Four quadcopter arms are clamped under this plate, and a camera cage hangs on its front end. Datum: centre of the board stack, x to starboard, y to the nose; points are mirrored to port.

- M3 screws from below are held here at (35.1, 29.3), (31.7, -48.2) and (15.25, ±15.25), where they run on up to carry the boards. They must tighten and come out with no tool above.
- M3 screws pass through to 6 mm posts at (16.5, 66.5), (10, 32) and (10, -38).
- Arms are 14 mm wide at the bolts at x 35.1 and 31.7, and run out 22° ahead of the x axis and 47° behind it.
- Two upright cage plates, 2.5 ± 0.2 mm thick with inner faces 20 mm apart, each have a square-edged tab 7 mm long at y 62. They hook over a front edge at y 70.
- A transmitter starts at y -43.
- An arm's moment at its outer bolt is 2.4 N m in flight, 13 N m in a knock.
- Leads pass down near (0, -21). Keep it light. Yearly need: 3,000.

Since no tool may be needed above, the deck holds its own threads: eight press nuts in 4.25 mm seats. Their shanks are 1.5 mm long, and the 3 mm sheet seats them fully.

Phenolic laminate keeps the plate at half the mass of alloy. It is routed, and its lugs follow the arms' 14 mm width. The knock is to be tested, since laminate cracks where alloy would bend.

The tab slots are 3.0 × 7.3 mm, with most of the spare width outboard, so a thick cage plate still keeps the 20 mm inside. Reliefs of 0.9 mm radius in the corners let the square tab edges seat, and set the cutter at 1.5 mm.

A 13 × 34 mm window between the front posts saves nearly 2 g, and a smaller one passes the leads. Between the rear lugs the plate ends at y -42.5, just ahead of the transmitter. Its outline is chamfered by 0.3 mm.

The model, in FreeCAD:

```python
"""Deck plate."""

import math
import FreeCAD as App
import Part
from FreeCAD import Vector

M3_CLEAR = 3.2
NUT_SEAT_D = 4.25
DECK_T = 3
BAY_H = 20
SIDE_T = 2.5
SHEET_TOLERANCE = 0.2  # on a sheet's thickness; a frame's four arms come from one sheet, so that they clamp evenly
EDGE = 0.3  # chamfer round the outline of every laminate plate, and lead-in of its bolt holes, on both faces
RELIEF_R = 0.9  # in a slot's corners, which seat the square edges of a tab
STACK = 30.5  # flight controller standard: 30.5 x 30.5, M3
FRONT_STACK, REAR_STACK = (STACK / 2, STACK / 2), (STACK / 2, -STACK / 2)
NOSE_POST = (16.5, 66.5)
FRONT_POST = (10, 32)
REAR_POST = (10, -38)
FRONT_MOTOR, FRONT_SWEEP, FRONT_FREE = (118.5, 63), 22, 82  # motor axis, angle from +x, length from that axis to the lug
REAR_MOTOR, REAR_SWEEP, REAR_FREE = (121, -144), -47, 123
LUG_W = 14
LUG_TIP_W = 6.5
LUG_BEVEL = 3.5
LUG_BOLT_BACK = 8
WAIST_X, WAIST_Y, THROAT_X = 15.5, 9.3, 13.5
FRONT_HIP_X, REAR_HIP_X, REAR_HIP_Y = 23.5, 20, -13.7  # the plates swell round the stack screws
NOSE_X, NOSE_Y = 20, 70
ROOT_REAR_Y = -42.5
NOSE_CORNERS = [(NOSE_X, NOSE_Y, 3), (NOSE_X, 51.5, 10), (THROAT_X, 42, 6)]
DECK_WINDOW = (13, 34, 3, 37)  # width, length, corner radius, y
LEAD_WINDOW = [(0, -12, 2), (3.6, -17, 2), (3.6, -25, 2), (0, -30, 2)]
DECK_HOLES = [(5, 3.5), (6.5, -6)]
CAGE_W = BAY_H  # between the side plates: micro FPV camera standard, 20 wide (19 with a washer a side), M2 side screws
TAB_Y = 62
TAB_L = 7
TAB_PLAY = 0.3


def along(origin, angle, u, v=0):
    """The point u along a direction and v to its left."""
    c, s = math.cos(math.radians(angle)), math.sin(math.radians(angle))
    return origin[0] + u * c - v * s, origin[1] + u * s + v * c


def edge_at_x(motor, sweep, v, x):
    """Where the line v to the left of an arm's axis crosses x."""
    x0, y0 = along(motor, sweep, 0, v)
    return x, y0 + (x - x0) * math.tan(math.radians(sweep))


def edge_at_y(motor, sweep, v, y):
    """Where the line v to the left of an arm's axis crosses y."""
    x0, y0 = along(motor, sweep, 0, v)
    return x0 + (y - y0) / math.tan(math.radians(sweep)), y


def pairs(*points):
    """Starboard points, each with its twin to port."""
    return [(side * x, y) for x, y in points for side in (1, -1)]


def both_sides(half):
    """A symmetric outline from its starboard corners."""
    return half + [(-x, y, r) for x, y, r in reversed(half) if x]


def rounded(corners):
    """The face within corners (x, y, radius)."""
    points = [Vector(x, y, 0) for x, y, _ in corners]
    arcs = []
    for i, (_, _, r) in enumerate(corners):
        corner = points[i]
        back = (points[i - 1] - corner).normalize()
        ahead = (points[(i + 1) % len(points)] - corner).normalize()
        half_angle = back.getAngle(ahead) / 2
        reach = r / math.tan(half_angle)
        middle = (back + ahead).normalize() * (r / math.sin(half_angle) - r)
        arcs.append((corner + back * reach, corner + middle, corner + ahead * reach))
    edges = []
    for i, arc in enumerate(arcs):
        edges.append(Part.Arc(*arc).toShape())
        edges.append(Part.LineSegment(arc[2], arcs[(i + 1) % len(arcs)][0]).toShape())
    return Part.Face(Part.Wire(edges))


def lug(motor, sweep, free):
    """Corners of a plate's lug, from its front edge round to its rear edge."""
    return [(*along(motor, sweep, -free - back, v), 2) for back, v in
            ((LUG_BEVEL, LUG_W / 2), (0, LUG_TIP_W / 2), (0, -LUG_TIP_W / 2), (LUG_BEVEL, -LUG_W / 2))]


FRONT_LUG_BOLT = along(FRONT_MOTOR, FRONT_SWEEP, -FRONT_FREE - LUG_BOLT_BACK)
REAR_LUG_BOLT = along(REAR_MOTOR, REAR_SWEEP, -REAR_FREE - LUG_BOLT_BACK)
NUT_SEATS = pairs(FRONT_LUG_BOLT, REAR_LUG_BOLT, FRONT_STACK, REAR_STACK)
FRONT_HIP = (*edge_at_x(FRONT_MOTOR, FRONT_SWEEP, -LUG_W / 2, FRONT_HIP_X), 4)
REAR_HIP = [(REAR_HIP_X, REAR_HIP_Y, 2), (*edge_at_x(REAR_MOTOR, REAR_SWEEP, LUG_W / 2, REAR_HIP_X), 3)]
REAR_ROOT = (*edge_at_y(REAR_MOTOR, REAR_SWEEP, -LUG_W / 2, ROOT_REAR_Y), 3)
CLAMP = [*lug(FRONT_MOTOR, FRONT_SWEEP, FRONT_FREE), FRONT_HIP, (WAIST_X, WAIST_Y, 3), (WAIST_X, -WAIST_Y, 2),
         *REAR_HIP, *lug(REAR_MOTOR, REAR_SWEEP, REAR_FREE)]


def tab_slots():
    """Seats for the side plates' tabs, with room outboard for a thick sheet. The reliefs leave their ends whole to take a knock."""
    width, length = SIDE_T + SHEET_TOLERANCE + TAB_PLAY, TAB_L + TAB_PLAY
    slots = []
    for x, y in pairs(((CAGE_W + SIDE_T + SHEET_TOLERANCE) / 2, TAB_Y)):
        edges = []
        for side in (1, -1):
            # up the right side, over the top, then the same turned half round
            wall, end = side * width / 2, side * length / 2
            relief = side * RELIEF_R
            p = [Vector(x + dx, y + dy, 0) for dx, dy in (
                (wall, -end), (wall + relief, -end + relief), (wall, -end + 2 * relief),
                (wall, end - 2 * relief), (wall + relief, end - relief), (wall, end), (-wall, end))]
            edges += [Part.Arc(p[0], p[1], p[2]).toShape(), Part.LineSegment(p[2], p[3]).toShape(),
                      Part.Arc(p[3], p[4], p[5]).toShape(), Part.LineSegment(p[5], p[6]).toShape()]
        slots.append(Part.Face(Part.Wire(edges)))
    return slots


def rims(piece):
    """The outer edges of a flat piece's two faces."""
    return [e for e in piece.Edges if e.BoundBox.ZLength < EDGE]


def bolt_holes(points, thickness):
    """M3 clearance holes with a lead-in at both mouths."""
    bore, mouth = M3_CLEAR / 2, M3_CLEAR / 2 + EDGE
    profile = Part.makePolygon([Vector(x, 0, z) for x, z in (
        (0, 0), (mouth, 0), (bore, EDGE), (bore, thickness - EDGE), (mouth, thickness), (0, thickness), (0, 0))])
    hole = Part.Face(profile).revolve(Vector(0, 0, 0), Vector(0, 0, 1), 360)
    return [hole.translated(Vector(x, y, 0)) for x, y in points]


throat = (*edge_at_x(FRONT_MOTOR, FRONT_SWEEP, LUG_W / 2, THROAT_X), 4)
width, length, radius, y = DECK_WINDOW
plate = rounded(both_sides(NOSE_CORNERS + [throat] + CLAMP + [REAR_ROOT])).extrude(Vector(0, 0, DECK_T))
plate = plate.makeChamfer(EDGE, rims(plate))

window = rounded(both_sides([(width / 2, y + length / 2, radius), (width / 2, y - length / 2, radius)]))
openings = [window, rounded(both_sides(LEAD_WINDOW))] + tab_slots()
cuts = [face.extrude(Vector(0, 0, DECK_T)) for face in openings]
cuts += [Part.makeCylinder(NUT_SEAT_D / 2, DECK_T, Vector(*point, 0)) for point in NUT_SEATS]
cuts += bolt_holes(pairs(NOSE_POST, FRONT_POST, REAR_POST, *DECK_HOLES), DECK_T)

result = plate.cut(cuts)
Part.show(result)
```
